A window in the outer side of a robot's arm gives access to the elbow's screws and the cables. It needs a lid that keeps chips out and comes off for service. All positions count from the elbow axis, x forward and y up.

- Window: 132 mm round, running down to y = -102 at a width of 128 mm.
- Seat: a flat face, 4 mm below the arm's outer face; a step ends it at y = -108.
- The arm's own edge is 85 mm from the axis round the top, and 85 mm to each side below; it is rounded.
- Seven M5 threads: five on a 75 mm radius at -15°, 38°, 90°, 142° and 195° from forward, and two at (±75, -96).
- No load but handling; the arm swings fast, so weight counts.
- 500 a year.

Nothing pushes on this lid, so a flat sheet is enough. I choose 5052 aluminium, 4 mm thick: it fills the recess and ends flush with the arm's face. Laser cutting gives outline and holes in one go with no tooling, and paint finishes it.

The outline follows the window: an 82 mm radius round the elbow, running down to a straight lower edge with 5 mm corners. At 82 mm it stays inside the arm's rounded edge, yet overlaps the window by 16 mm at the top. The lower edge lies at -107 mm, 1 mm short of the step, so the lid drops in without fitting.

The seven holes are 5.5 mm wide, which leaves the M5 screws some play against the cast arm's threads.

The part in CadQuery (millimetres):

```python
"""Upper arm cover. The origin is on the elbow axis, X forward; Y points down here, against the brief's y, and Z outward from the seat."""

import math
import cadquery as cq

ARM = 760
CLEARANCE = {3: 3.4, 4: 4.5, 5: 5.5, 6: 6.6, 8: 9, 10: 11, 12: 13.5}


def polar(radius, angle):
    return radius * math.cos(math.radians(angle)), radius * math.sin(math.radians(angle))


def flipped(points):
    return [(u, -v) for u, v in points]


COVER_Y = 201
ARM_OUT = 205
UPPER_COVER = 652
UPPER_COVER_BOLTS = flipped([*(polar(75, a) for a in (-15, 38, 90, 142, 195)), (-75, -96), (75, -96)])

end = ARM - UPPER_COVER - 1

cover = (
    cq.Workplane("XY")
    .moveTo(-82, 0)
    .threePointArc((0, -82), (82, 0))
    .lineTo(82, end)
    .lineTo(-82, end)
    .close()
    .extrude(ARM_OUT - COVER_Y)
    .edges("|Z and >Y")
    .fillet(5)
    .faces(">Z")
    .workplane(origin=(0, 0, 0))
    .pushPoints(UPPER_COVER_BOLTS)
    .hole(CLEARANCE[5])
)

result = cover
```
